- At each leg of a welded bed, three tubes are stacked: leg, cross member, beam. This piece ties them together on the outside.
- Datum: the leg's top, z up; y = 0 at the leg's outer face. The leg is 100 mm wide.
- The cross member lies on the leg from z = 0 to 80. Its open end, 100 mm wide, stops at y = -10.
- The beam's side stands in that same plane, from z = 80 to 240.
- A sheet cover hangs against the beam, with its lower edge at z = 203.
- Worst load: 2 kN along the bed, 328 mm above the leg's top, when the carriage hits its buffers.
- Needed: 1,200 a year.

The cross member stops 10 mm short of the leg's outer face, so a 10 mm plate fills the step. It stands on the leg's top, flush with its face, and is welded to all three tubes. At 100 mm wide it also closes the cross member's open end.

It is 195 mm high. That gives 115 mm of overlap on the beam and leaves 8 mm under the cover. The two upper corners are cut off by 20 mm.

If the tab alone carried the buffer load, the moment at the leg's top would be 2 kN x 328 mm = 656 N m. Over a section of 10 x 100 mm (16,700 mm³) that is 39 MPa, low for S235, so a dearer steel brings nothing.

Laser cutting gives the outline in one pass, and tumbling takes off the burr. There are no holes, because the welding jig places it by its edges.

The model, in CadQuery:

```python
"""Leg tab, drawn lying flat: y here is the brief's z (up from the leg's top), and z here runs inward from the leg's outer face."""

import cadquery as cq

GUSSET_T = 10
TAB = [(-50, 0), (50, 0), (50, 175), (30, 195), (-30, 195), (-50, 175)]

result = cq.Workplane("XY").polyline(TAB).close().extrude(GUSSET_T)
```
